- Running surface for the rollers that carry a sliding aluminium C-arc; one lies in each flank.
- Datum: the arc's centre and mid-plane. The seat is a milled groove 10.1 mm wide with its floor at radius 677.5 mm. Its middle is 56 mm from the mid-plane.
- The curve runs through 170° without a break.
- The channel's wall is at radius 683 mm; the track must stand proud of it.
- The rollers have a hollow rim for a 10 mm round and press towards the arc's centre, with up to 4.3 kN each.
- Slow travel, no lubrication to speak of, wiped with disinfectant.
- 600 a year.

Rollers with a hollow rim want a round bar, so the track is a 10 mm wire bent to a radius of 682.5 mm at its centre. It lies 5.5 mm deep in the groove and stands 4.5 mm proud. The rollers push it onto the groove's floor, so the bond only has to keep it in place.

The bar is about 2,025 mm long and in one piece: a joint would knock under every roller.

It has to be hard, and it can't rely on oil or paint against disinfectant. Stainless 420 hardens, which the common 304 grade does not. Ground bar is rolled while soft, since hard bar would spring back or crack, and is then hardened to 52 HRC with an air quench.

CAD program (FreeCAD, mm):

```python
"""Inner track. Built about the arc's centre, with the wire's middle at y = 0; in the arc that lies 56 to one side or the other of the mid-plane."""

import math
import FreeCAD as App
import Part
from FreeCAD import Vector

ARC_LOW = -80
WIRE_D = 10
WIRE_RADII = (682.5, 741.5)


def polar(r, angle):
    return r * math.cos(math.radians(angle)), r * math.sin(math.radians(angle))


def on_arc(r, angle, y=0):
    x, z = polar(r, angle)
    return Vector(x, y, z)


r = WIRE_RADII[0]

circle = Part.makeCircle(WIRE_D / 2, on_arc(r, ARC_LOW), on_arc(1, ARC_LOW + 90))
section = Part.Face(Part.Wire([circle]))

result = section.revolve(Vector(0, 0, 0), Vector(0, -1, 0), 90 - ARC_LOW)
Part.show(result)
```
